This disc joins a palletizing robot's last reducer to the customer's gripper. Its underside must follow ISO 9409-1-160-11-M12: eleven M12 and one 12 mm locating hole on a 160 mm circle, with a 100 mm pilot.

Datum is the reducer's output face; the tool face lies 16 mm below it. The output has a recess 108 mm across and 6.5 mm deep, twelve M8 threads on a 160 mm circle, at 15° from the locating hole and every 30°, and an 8 mm pin at radius 67 mm and 45°. An O-ring in the output face, in a groove from 114 to 122 mm across, keeps the reducer's oil in; the disc must be plain and unbroken there. A steel tube for the gripper's lines comes down the middle, 70 mm outside, 66 mm at its end and 60 mm inside; it turns with the disc and must be sealed to it.

A blunt 4 mm probe pin presses on the rim 5 mm below the datum. It must find a lowest point 90° from the locating hole.

Loads: 1.0 kN m of tilt, and 2.4 kN m about the axis at the drive's peak. Freezer air; 200 a year.

Two sets of holes share one 160 mm circle, so they have to alternate: tool holes every 30°, reducer screws halfway between. The screw heads sink 1 mm below the tool face in 15 mm counterbores, with 7.4 mm of metal left beside each M12 thread.

Only 16 mm of thickness is available for threads that a customer will use again and again. In 42CrMo4 that is 1.3 diameters of strong thread; aluminium would wear out. The disc is 200 mm across, turned in two chuckings, drilled in a jig and blackened.

At about 24 kN each, the twelve M8 hold 12 x 24 x 0.1 x 0.080 = 2.3 kN m by friction. The pin takes the small rest at the drive's peak.

A 6 mm spigot centres the disc in the reducer. The tube's end is glued into a 66 mm bore, 14 mm long, and the compound seals it as well. For the probe, a V of 120° and 2 mm depth runs across the rim.

The model, in CadQuery:

```python
"""Tool flange."""

import math
import cadquery as cq

SLIP = 0.02
VEE_ANGLE, VEE_DEEP = 120, 2  # of the zeroing notches


def polar(radius, angle):
    return radius * math.cos(math.radians(angle)), radius * math.sin(math.radians(angle))


FLANGE_DROP = 250
CARRIER_CIRCLE, CARRIER_COUNT, CARRIER_START = 80, 12, 15
CARRIER_CLEAR, CARRIER_SINK_D, CARRIER_SINK_DEEP = 9, 15, 9
CARRIER_DOWEL = (67, 45)  # radius, angle
DOWEL_D = 8
A6_FACE = -234

TOOL_R, TOOL_CIRCLE, TOOL_PILOT_R, TOOL_PILOT_DEEP = 100, 80, 50, 8  # ISO 9409-1-160-11-M12
TOOL_SPIGOT_R = 54
TOOL_SPIGOT = 6
WRIST_TUBE_SEAT_R = 33
TOOL_THICK = FLANGE_DROP + A6_FACE

TOOL_FLANGE = [
    (TOOL_PILOT_R + 0.6, -TOOL_THICK),
    (TOOL_R - 1, -TOOL_THICK),
    (TOOL_R, 1 - TOOL_THICK),
    (TOOL_R, 0),
    (TOOL_SPIGOT_R - SLIP, 0),
    (TOOL_SPIGOT_R - SLIP, TOOL_SPIGOT - 0.5),
    (TOOL_SPIGOT_R - 0.5, TOOL_SPIGOT),
    (WRIST_TUBE_SEAT_R + 0.4, TOOL_SPIGOT),
    (WRIST_TUBE_SEAT_R, TOOL_SPIGOT - 0.4),
    (WRIST_TUBE_SEAT_R, TOOL_PILOT_DEEP - TOOL_THICK),
    (TOOL_PILOT_R, TOOL_PILOT_DEEP - TOOL_THICK),
    (TOOL_PILOT_R, 0.6 - TOOL_THICK),
]

flange = cq.Workplane("XZ").polyline(TOOL_FLANGE).close().revolve(360, (0, 0, 0), (0, 1, 0))

# Eleven tapped M12 holes and the 12 mm tool dowel share one circle
flange = flange.copyWorkplane(cq.Workplane("XY")).polarArray(TOOL_CIRCLE, 0, 360, 12).hole(12)

# The carrier's screws come from the tool side
flange = (
    flange.faces("<Z")
    .workplane(origin=(0, 0, -TOOL_THICK))
    .polarArray(CARRIER_CIRCLE, CARRIER_START, 360, CARRIER_COUNT)
    .cboreHole(CARRIER_CLEAR, CARRIER_SINK_D, CARRIER_SINK_DEEP)
)

# Carrier dowel
flange = flange.copyWorkplane(cq.Workplane("XY")).pushPoints([polar(*CARRIER_DOWEL)]).hole(DOWEL_D)

# Zeroing notch, along the whole rim
half = (VEE_DEEP + 1) * math.tan(math.radians(VEE_ANGLE / 2))
notch = (
    cq.Workplane("XY", origin=(0, TOOL_R, -TOOL_THICK - 2))
    .polyline([(0, -VEE_DEEP), (half, 1), (-half, 1)])
    .close()
    .extrude(TOOL_THICK + 4)
)

result = flange.cut(notch)
```
